Small wheels in pairs turn a robot's rubber track belts at the flipper tips and at the main belts' idlers. One design must serve both places.

- Datum: the belt's middle plane. Each wheel stands on one side of it.
- The belt is 60 mm wide and must run on a diameter of 72 mm. Its central rib reaches 9 mm from the datum, and so do the plates beside the wheel.
- Bearing: 10 x 26 x 8 mm, lying from 14 to 22 mm out. Its inner ring is clamped on the axle.
- A cap 25 mm across covers the axle's end from 22.8 mm outward.
- Load: 500 N radial a wheel, at about 140 rpm.
- Mud, water and grit.
- 720 a year, with no money for dedicated tooling.

Moulding would suit 720 a year, but there is no money for a mould, so the wheel is turned from acetal in two chuckings. Acetal doesn't rust and is light at the end of a flipper.

The rim is 17 mm wide and starts 10 mm from the middle plane, 1 mm clear of rib and plates. The web is 12 mm thick, ending flush with the bearing, which leaves a 5 mm recess for the axle's cap.

The bearing seat is 0.1 mm under size, since plastic needs a firm press. An inboard shoulder of 22 mm bore stops the wheel from working outward over the bearing; the belt's rib stops it the other way. The load presses the seat with 500 / (26 x 8) = 2.4 MPa.

Ten 10 mm holes lighten the web, with nearly 5 mm left between them.

The part in FreeCAD (millimetres):

```python
"""Tip wheel. z runs outward from its inboard face, which lies 10 mm from the belt's middle plane."""

import FreeCAD as App
import Part
from FreeCAD import Vector
from math import cos, radians, sin

TIP_R = 36
WHEEL_W = 17
WHEEL_TIGHT = 0.1  # bearing seats in acetal; each wheel also lies between its shoulder and the belt's rib


def polar(r, angle):
    return r * cos(radians(angle)), r * sin(radians(angle))


def circle_of(n, d):
    return [polar(d / 2, 360 * k / n) for k in range(n)]


def turned(*corners):
    """Revolves a section of (diameter, z) about Z; a third number chamfers that corner."""
    points, section = [Vector(c[0] / 2, 0, c[1]) for c in corners], []
    for k, (p, c) in enumerate(zip(points, corners)):
        if len(c) > 2:
            for q in (points[k - 1], points[(k + 1) % len(points)]):
                section.append(p + (q - p).normalize() * c[2])
        else:
            section.append(p)
    face = Part.Face(Part.makePolygon(section + section[:1]))
    return face.revolve(Vector(0, 0, 0), Vector(0, 0, 1), 360)


def drill(part, level, points, d, depth):
    """Holes down into the face that lies at this level."""
    return part.cut([Part.makeCylinder(d / 2, depth, Vector(x, y, level - depth)) for x, y in points])


def make_tip_wheel():
    part = turned((22, 0), (2 * TIP_R, 0, 0.5), (2 * TIP_R, WHEEL_W, 1), (63, WHEEL_W, 0.5), (63, 12), (26 - WHEEL_TIGHT, 12, 0.5), (26 - WHEEL_TIGHT, 4), (22, 4))
    return drill(part, 12, circle_of(10, 48), 10, 12)


result = make_tip_wheel()
Part.show(result)
```
